Four of these stand on the base of an indoor delivery robot and carry its cabinet; 1,200 are needed a year. Measured from the top of the 6 mm chassis plate, a 3 mm plastic cover must be held up at 98 mm, where it has a 17 mm hole, and the cabinet's 5 mm deck rests at 131 mm; chassis and deck each have a 9 mm hole on the part's axis for an M8 screw. Each takes up to 330 N downwards and 50 N sideways at the deck when the robot brakes, and a lidar looks through the gap between cover and deck, so whatever crosses that gap should be slim.

The part is a column with a ledge at 98 mm, so I turn it from 20 mm bright bar in free-cutting steel and black it.

Above the ledge it necks down to 16 mm. That one step passes the cover's 17 mm hole, leaves 1.5 mm of shoulder under the cover's edge and hides less of the lidar's view.

Both ends are tapped M8, 16 mm deep. An M8 x 16 screw enters 10 mm through the chassis and 11 mm through the deck, so neither bottoms. The neck still has 4 mm of wall round its thread.

Sideways load is worst at the foot: 50 N x 131 mm = 6.6 N m. On a 20 mm section with an 8 mm bore that is about 9 MPa. Stiffness and a broad seat set the diameter, not strength. Both ends have 0.5 mm chamfers.

The model, in FreeCAD:

```python
"""Post."""

import FreeCAD as App
import Part
from FreeCAD import Vector

CAB_Z = 235
HOOD_T = 2
DECK_Z = CAB_Z + HOOD_T
BASE_TOP = 207
COVER_T = 3
CHASSIS_Z = 100
CHASSIS_T = 6
CHASSIS_TOP = CHASSIS_Z + CHASSIS_T
TOWER_H = BASE_TOP - COVER_T - CHASSIS_TOP
POST_D = 20
POST_NECK = 16
DOWN = Vector(0, 0, -1)

POST_H, POST_TAP = DECK_Z - CHASSIS_TOP, 16

r, neck = POST_D / 2, POST_NECK / 2
# the top cover lies on its shoulder
post = Part.makeCone(r - 0.5, r, 0.5).multiFuse([
    Part.makeCylinder(r, TOWER_H - 0.5, Vector(0, 0, 0.5)),
    Part.makeCylinder(neck, POST_H - 0.5 - TOWER_H, Vector(0, 0, TOWER_H)),
    Part.makeCone(neck, neck - 0.5, 0.5, Vector(0, 0, POST_H - 0.5)),
]).removeSplitter()
post = post.cut(Part.makeCylinder(8 / 2, POST_TAP))
post = post.cut(Part.makeCylinder(8 / 2, POST_TAP, Vector(0, 0, POST_H), DOWN))

result = post
Part.show(result)
```
